The only control of a small heated appliance: a thumb or finger presses it to work a switch on the circuit board behind. All depths are from the housing's face, on the button's centre line.

- It sits in a ring with an oval opening 5.2 mm wide and 7.9 mm high. The ring's back face is 2.5 mm deep, and the button must not fall out forward.
- Two light pipes, 1.4 mm in diameter, run back from the ring 4.7 mm above and below the centre and must stay clear.
- The switch's key is 6.4 mm deep, 3 × 2.2 mm in size, and clicks after 0.2 mm at 3.5 N. It returns by itself and must not be loaded at rest.
- The face around it is curved at 30 mm radius seen from above, in glossy pink.
- Supply 200,000 a year.

With 3.5 N to carry and a pink gloss to match, ABS does the job, moulded in a multi-cavity tool.

The body is a 4.9 × 7.6 mm oval, which leaves 0.15 mm all round in the ring, and its front follows the housing's curve. Behind the ring a 1 mm flange widens to 7.0 mm, so it catches 0.9 mm of ring on each side. Its height is only 7.7 mm, because the light pipes begin 4.0 mm from the centre; that leaves 0.15 mm to each.

A 2 mm plunger reaches back to 0.15 mm short of the switch's key. This idle gap keeps the switch unloaded at rest, and total travel is 0.35 mm. The switch itself is the inward stop, so a hard press ends on the switch.

Parting line and gate lie on the flange, out of sight, and the plunger tapers by 1° to leave the mould.

The part in CadQuery (millimetres):

```python
"""Button. The origin is on its centre line at the ring's back face, 2.5 mm behind the housing's face; y up, z forward.
The pod is the housing."""

from math import atan2, degrees, hypot
import cadquery as cq

FAR = 80  # length of the housing section's blank, before the face's arc trims it
DRAFT = 1
POD_W = 31
POD = [(16, 19.5, 16, 30, 5), (17.6, 19.1, 19.6, 30, 5), (19.2, 17.9, 23.2, 27, 5), (20.8, 15.7, 26.8, 24, 4.5),
       (22.4, 13.1, 30.2, 22.5, 3.6), (24, 10, 33, 21.4, 2.6)]
FACE_D = POD[0][1]
BUTTON_Z = 13
RING = (7.2, 9.9)
RING_W = 1  # the least wall in PC
RING_D = 17
BUTTON_FLANGE = (7, 7.7)
BUTTON_PLAY = 0.15
PLUNGER = 2
IDLE = 0.15
RIB = 1
BOARD_D = 9.8
BOARD_T = 0.8
SWITCH_H = 2.5
PARTS_D = BOARD_D + BOARD_T


def pod_plan(row):
    """One section of the pod."""
    z0, d, z, face_r, corner_r = row
    return (
        cq.Sketch()
        .push([(0, FAR / 2)])
        .trapezoid(POD_W, FAR, 90 - DRAFT)
        .reset()
        .push([(0, hypot(d, z - z0) - face_r)])
        .circle(face_r, mode="i")
        .reset()
        .vertices(">Y")
        .fillet(corner_r)
        .reset()
    )


def pod_location(row):
    z0, d, z = row[:3]
    return cq.Location((0, 0, z0), (1, 0, 0), degrees(atan2(z - z0, d)))


def pod_body():
    """The pod's form: upright to the shoulder, then leaning back."""
    plans = [pod_plan(row) for row in POD]
    leaning = cq.Workplane("XY").placeSketch(
        *[plan.moved(pod_location(row)) for plan, row in zip(plans, POD)]
    ).loft()
    upright = cq.Workplane("XY").placeSketch(plans[0]).extrude(POD[0][0])
    return upright.union(leaning)


def face_curve():
    """The pod's face, as seen from the back of the light ring."""
    plane = cq.Plane(origin=(0, -BUTTON_Z, -RING_D), xDir=(-1, 0, 0), normal=(0, 1, 0))
    return cq.Workplane(obj=pod_body().val().moved(plane.location))


button = (
    cq.Workplane("XY")
    .ellipse(RING[0] / 2 - RING_W - BUTTON_PLAY, RING[1] / 2 - RING_W - BUTTON_PLAY)
    .extrude(FACE_D)
    .intersect(face_curve())
)

# flange and plunger
flange = cq.Workplane("XY").ellipse(BUTTON_FLANGE[0] / 2, BUTTON_FLANGE[1] / 2).extrude(-RIB)
plunger = (
    cq.Workplane("YX")
    .circle(PLUNGER / 2)
    .extrude(RING_D - PARTS_D - SWITCH_H - IDLE, taper=DRAFT)
)

result = button.union(flange).union(plunger)
```
